We need the part that shuts a toy robot's lithium cell off from the linkage moving behind it. Measure from the hip axis: x sideways from the middle, z up, w forward.

The cell is 32 x 25 x 8 mm, centred at x 0, z 23.5, with its rear face at w 7.2. Foam in front of it, 16 x 16 mm and 2 mm thick, lets it swell. The chest offers four round faces of 4.4 mm at w 7.1, at x ±11.5, z 7.6 and 39.4, with pilot holes for 2.2 mm screws.

Behind, a rocker turns 12.5° each way about the vertical line x 0, w 0. Its arms lie at z 15.4 to 22.6, are 3.5 mm thick and reach 15.5 mm from that line; round necks of 3.2 mm continue outward to 4 mm balls, centred 18.7 mm from it. A fixed wall, 3.4 mm thick, crosses at x 0 up to z 9.3. Beside the cell, two levers swing forward as far as w 8.2, with their inner faces 17.2 mm from the middle; a spring on one of them comes in to 16.5 mm.

The part carries no load in use but the foam's push when the cell swells. Indoor toy, 100,000 a year.

At the cell's edge the rocker's necks sweep forward to 17 x sin 12.5° + 1.6 x cos 12.5° = 5.2 mm, and the cell starts at 7.2 mm. That leaves 2 mm for the cover and its clearances.

I use a flat plate 1.2 mm thick, from w 5.9 to 7.1, so the rocker passes it by 0.7 mm. It is injection moulded in ABS, which insulates and needs no second operation. At 32.4 mm wide it covers the whole cell, and stays 1 mm inside the levers and 0.3 mm inside the spring. The cell lies 0.1 mm in front of the plate and swells into its foam. If it grows by a tenth, 0.8 mm, it presses the foam by 0.7 mm, and soft foam then pushes back with about 0.02 MPa x 16 x 16 = 5 N. In the middle of the 31.8 mm between upper and lower screws, that bows plate and ribs (13 mm⁴ together) by 5 x 31.8³ / (48 x 2200 x 13) = 0.12 mm, and about twice as much once the ABS has crept. The side edges bow too, though less; even with the full 0.24 mm there, the rocker keeps over 0.4 mm. Firm foam of 0.05 MPa would leave it only about 0.1 mm, so the foam must be a soft one that gives no more than 5 N when pressed by 0.7 mm.

Two ribs, 1 mm wide and 1.8 mm high, stiffen the rear. They stand 4.5 to 5.5 mm from the middle, where the arms come forward only to about 3 mm, and the rib tips are at 4.1 mm.

Two ears reach down to the lower screws. Between them the edge stops at z 10.6, which clears the fixed wall by 1.3 mm. The four screw holes are 2.5 mm.

CAD program (CadQuery, mm):

```python
"""Cell cover."""

import math
import cadquery as cq

DRAFT, RIB_DRAFT = 1.0, 0.7
SMALL = dict(d=2.2)  # TAPPING 2.2x6.5


def tan(a):
    return math.tan(math.radians(a))


def both(half):
    """An outline that is symmetric about u = 0, from its right half."""
    return [*half, *((-c[0], *c[1:]) for c in reversed(half))]


def outline(corners, w, inset=0.0):
    """A closed wire through counterclockwise corners (u, v, radius), moved in by inset, at y = -w."""
    p = [cq.Vector(c[0], c[1]) for c in corners]
    wire = cq.Workplane("XZ", origin=(0, -w, 0))
    for i, (a, b, c, corner) in enumerate(zip(p[-1:] + p, p, p[1:] + p[:1], corners)):
        d1, d2 = (b - a).normalized(), (c - b).normalized()
        n1, n2 = (cq.Vector(-d.y, d.x) for d in (d1, d2))
        tip, run = b + (n1 + n2) * (inset / (1 + n1.dot(n2))), []
        if len(corner) > 2:
            r = corner[2] - inset
            half = math.acos(d1.dot(d2)) / 2
            run = [tip + (d2 - d1).normalized() * (r * (1 / math.cos(half) - 1)), tip + d2 * (r * math.tan(half))]
            tip = tip - d1 * (r * math.tan(half))
        wire = wire.lineTo(tip.x, tip.y) if i else wire.moveTo(tip.x, tip.y)
        if run:
            wire = wire.threePointArc(*((q.x, q.y) for q in run))
    return wire.close().val()


CELL = (32, 8, 25)
COVER_W = (7.1, 5.9)
COVER_SCREWS = [(x, z) for x in (-11.5, 11.5) for z in (7.6, 39.4)]

inner, outer = COVER_W
(x, low), (_, high), half = *COVER_SCREWS[2:], CELL[0] / 2 + 0.2
edge = both([(x - 5.5, low + 3), (x - 2.8, low - 2.8, 1.5), (x + 2.8, low - 2.8, 1.5), (half, low + 3), (half, high - 3), (x + 2.8, high + 2.8, 2)])

plate = cq.Solid.makeLoft([outline(edge, inner), outline(edge, outer, (inner - outer) * tan(DRAFT))], True)
part = cq.Workplane(obj=plate)

# Ribs, 1 wide at the tip, sunk 0.3 into the plate
rib_length, rib_height = high - low - 2.5, 2.1
spread = 2 * rib_height * tan(RIB_DRAFT)
for s in (1, -1):
    rib = (
        cq.Workplane("XZ", origin=(s * 5, -(outer - 1.8), (low + high + 5.5) / 2))
        .rect(1, rib_length)
        .workplane(offset=rib_height)
        .rect(1 + spread, rib_length + spread)
        .loft(ruled=True)
    )
    part = part.union(rib)

# Screw holes
part = part.cut(cq.Workplane("XZ").pushPoints(COVER_SCREWS).circle((SMALL["d"] + 0.3) / 2).extrude(10))

result = part
```
